- Links the two ends of a sliding row of pipette tips, so that the rear end moves opposite to the front end by the same amount. Play here shifts the rear tip, which must land within 1 mm of its well.
- Datum: the axis of a fixed 2 mm steel pin and the floor it stands on. The pin ends 2.6 mm above the floor.
- An acetal rack runs on each side: module 0.5, 20°, reference line 3.15 mm from the axis, roots at 3.78 mm. Its teeth are 0.03 mm thinner than nominal. The racks are 2.5 mm thick and lie 0.1 mm above the floor.
- Sliding bushes pass 2.7 mm above the floor.
- Each rack travels 18.2 mm. One tooth carries at most a finger's 6 N.
- Indoors, inside a closed body; 4,000 a year.

The racks' distance sets the tooth count. Twelve teeth of module 0.5 have a pitch radius of 3 mm, and a profile shift of 0.15 mm brings them to the 3.15 mm line. That is 0.3 module; twelve teeth at 20° need 0.298 to escape undercut. Thirteen would need a negative shift and be undercut.

The tips stand on 7.2 mm, 0.18 mm short of the racks' roots. Thinning the teeth by 0.03 mm gives 0.06 mm of backlash at each rack, little against the 1 mm allowed.

The face is 2.5 mm wide, as wide as the racks, and stays under the bushes. With 6 N at its tip a tooth sees 6 × 1.08 / (2.5 × 0.8² / 6) = 24 MPa, which glass-filled nylon bears easily.

It is injection moulded, and one half of the mould forms all the teeth. The gate sits on the axis, where drilling the 2.05 mm bore removes its mark. The bore leaves 1.5 mm of wall under the teeth.

The part in CadQuery (millimetres):

```python
"""Pinion. Z runs up the pin's axis from the pinion's underside, which is drawn 0.1 mm above the floor, level with the racks'."""

from math import acos, cos, pi, radians, sin, tan
import cadquery as cq

MODULE = 0.5
TEETH = 12
SHIFT = 0.3
PRESSURE_ANGLE = 20
BACKLASH = 0.03
GEAR_W = 2.5
PITCH_R = MODULE * TEETH / 2
DOWEL_BORE = 2.05
drilled = True

angle = radians(PRESSURE_ANGLE)
base, tip, root = PITCH_R * cos(angle), PITCH_R + (SHIFT + 0.9) * MODULE, PITCH_R + (SHIFT - 1.25) * MODULE
thick = (pi / 2 + 2 * SHIFT * tan(angle) - BACKLASH / MODULE) / TEETH + tan(angle) - angle
rolls = [acos(base / tip) * i / 4 for i in (0, 2, 3, 4)]
flank = [
    (base / cos(a) * cos(thick + a - tan(a)), base / cos(a) * sin(thick + a - tan(a)))
    for a in rolls
]
tooth = (
    cq.Workplane("XY")
    .moveTo(0, 0)
    .lineTo(*flank[0])
    .spline(flank[1:], includeCurrent=True)
    .lineTo(flank[-1][0], 0)
    .mirrorX()
    .extrude(GEAR_W)
)
pinion = cq.Workplane("XY").circle(root).extrude(GEAR_W)
for i in range(TEETH):
    pinion = pinion.union(tooth.rotate((0, 0, 0), (0, 0, 1), i * 360 / TEETH))
if drilled:
    pinion = pinion.faces(">Z").workplane(origin=(0, 0, 0)).hole(DOWEL_BORE)

result = pinion
```
